A lift's aluminium column hangs on two steel arms by two steel lugs. This part joins the lugs to the column's back. Heights are from the underside of the lower lug.
- Lugs: 46 mm wide and 6 mm thick, to be welded on square, with undersides at 0 and 348 mm.
- Column: flat back, 152 mm wide, with a 6 mm wall that can be tapped.
- Each lug rests on a 50 mm square arm. The arms' sides stand 5 mm from the column's back, and this part runs down between the column and the upper arm, from 348 to 298 mm.
- If the ampoule jams, the lift pushes or pulls with 2,100 N along a line 254 mm in front of the column's back. The two lugs bear the tipping.
- Dry room air; 12 a year.

Steel lugs cannot be welded to an aluminium column, so they get a steel strap that is screwed on. It is laser-cut from S235, 380 × 54 mm. The width leaves 4 mm beside each lug for the weld, and 5 mm of thickness fills the space beside the upper arm.

Six M6 screws hold it, in pairs 38 mm apart at heights of 20, 157 and 366 mm. No head lies behind the upper arm, where there is no room for one. The lowest and highest pairs sit close above the lugs, because that is where the strap is pulled off the column.

The level pull bends the strap most when an ampoule sticks on the way down. The lugs' bolts stand 42 mm behind the column's back, so the lower lug then pulls with 2,100 × 296 / 348 = 1,790 N, 17 mm below the first screws. Across their two 6.6 mm holes the strap bends with 1,790 × 17 / 170 mm³ = 179 MPa. The steel yields at 235 MPa.

CAD program (FreeCAD, mm):

```python
"""Column strap, lying on the face that meets the column, with its upper end toward +X.

X = 0 is the middle of its length, 190 mm above the underside of the lower lug.
STRAP_ZS and STRAP_SCREW_ZS are heights in the whole machine, where that underside is at 300.
"""

import FreeCAD as App
import Part
from FreeCAD import Vector

M6 = 6
CLEAR = {M6: 6.6}  # holes for screws
SHEET_R = 2
STRAP_W = 54
STRAP_T = 5
STRAP_ZS = (300, 680)
STRAP_SCREW_ZS = (320, 457, 666)
STRAP_SCREW_Y = 19
BOTH = (-1, 1)

STRAP_SCREWS = [Vector(z - sum(STRAP_ZS) / 2, s * STRAP_SCREW_Y, 0) for z in STRAP_SCREW_ZS for s in BOTH]


def drill(piece, places, d, depth):
    """Holes up through the piece from the places."""
    return piece.cut([Part.makeCylinder(d / 2, depth, place) for place in places])


def rounded(length, width, height, r):
    box = Part.makeBox(length, width, height, Vector(-length / 2, -width / 2, 0))
    return box.makeFillet(r, [e for e in box.Edges if e.BoundBox.ZLength > height / 2])


strap = rounded(STRAP_ZS[1] - STRAP_ZS[0], STRAP_W, STRAP_T, SHEET_R)
strap = drill(strap, STRAP_SCREWS, CLEAR[M6], STRAP_T)

result = strap
Part.show(result)
```
